- First gear on a small toy motor.
- Datum: the motor's front face, distances outward along the shaft.
- Shaft: 1.5 mm, ending at 5.8 mm, with a knurl of 1.52 mm.
- Mate: an acetal gear of 38 teeth, module 0.4, 20 degrees, profile shift -0.4, centre distance 9.6 mm, face from 2.1 to 4.4 mm.
- The motor's boss sits in a 4.92 mm hole in a wall that ends at 1.4 mm. The motor is pushed in from behind, and this gear should keep it from sliding back out.
- Torque 0.4 mN m running at 10,000 rpm, 2.3 mN m at stall, both ways. Rooms may be damp.
- 300,000 a year, at a few cents each.

The centre distance leaves 48 - 38 = 10 teeth. So few would be undercut, so the profile is shifted by +0.4, matching the mate. Nylon runs well against acetal and has the stretch for a press fit.

The bore is 1.45 mm on the 1.52 mm knurl. It is held between 1.42 and 1.485 mm, so at least 0.035 mm of grip remains. Under the teeth there is 1.66 - 0.725 = 0.9 mm of wall to carry that stretch. At stall the teeth see 2.3 / 2 = 1.15 N.

The pinion is 3.4 mm long, more than the mate's 2.3 mm face, so it covers it with some error in pressing. Its tips are 5.06 mm across, wider than the 4.92 mm hole, and so it keeps the motor in place. The mouth of the bore opens to 1.8 mm to find the shaft. Injection moulding, with a sprue feeding round one end, keeps it round and cheap.

The part in FreeCAD (millimetres):

```python
"""Pinion. z = 0 is its end toward the motor, with the bore's mouth; pressed on, it stands 1.9 mm out from the motor's front face."""

import math
import FreeCAD as App
import Part
from FreeCAD import Vector

MODULE, PRESSURE_ANGLE, SHIFT, BACKLASH = 0.4, 20, 0.4, 0.05
PINION_TEETH = 10
PINION_TIP_R = 2.53
PINION_L = 3.4
PINION_BORE = 1.45
PINION_MOUTH = 1.8


def polar(r, angle):
    return Vector(r * math.cos(math.radians(angle)), r * math.sin(math.radians(angle)), 0)


def spline(points):
    curve = Part.BSplineCurve()
    curve.interpolate(points)
    return curve.toShape()


def gear_outline(teeth, shift, root_r, tip_r, thinning):
    """Involute teeth, the first on +y."""
    pitch_r, alpha = MODULE * teeth / 2, math.radians(PRESSURE_ANGLE)
    base_r = pitch_r * math.cos(alpha)
    thickness = MODULE * (math.pi / 2 + 2 * shift * math.tan(alpha)) - thinning

    def half_angle(r):
        roll = math.acos(min(base_r / r, 1))
        return math.degrees(thickness / (2 * pitch_r) + math.tan(alpha) - alpha - math.tan(roll) + roll)

    radii = [root_r + (tip_r - root_r) * k / 4 for k in range(5)]
    edges = []
    for k in range(teeth):
        middle = 90 + 360 * k / teeth
        rising = [polar(r, middle - half_angle(r)) for r in radii]
        falling = [polar(r, middle + half_angle(r)) for r in reversed(radii)]
        next_root = polar(root_r, middle + 360 / teeth - half_angle(root_r))
        edges.append(spline(rising))
        edges.append(Part.Arc(rising[-1], polar(tip_r, middle), falling[0]).toShape())
        edges.append(spline(falling))
        edges.append(Part.Arc(falling[-1], polar(root_r, middle + 180 / teeth), next_root).toShape())
    return Part.Face(Part.Wire(edges))


def root_r(teeth, shift):
    return MODULE * (teeth / 2 + shift - 1.25)


outline = gear_outline(PINION_TEETH, SHIFT, root_r(PINION_TEETH, SHIFT), PINION_TIP_R, 0.6 * BACKLASH)
pinion = outline.extrude(Vector(0, 0, PINION_L))
pinion = pinion.cut(Part.makeCylinder(PINION_BORE / 2, PINION_L))
pinion = pinion.cut(Part.makeCone(PINION_MOUTH / 2, 0, PINION_MOUTH / 2))

result = pinion
Part.show(result)
```
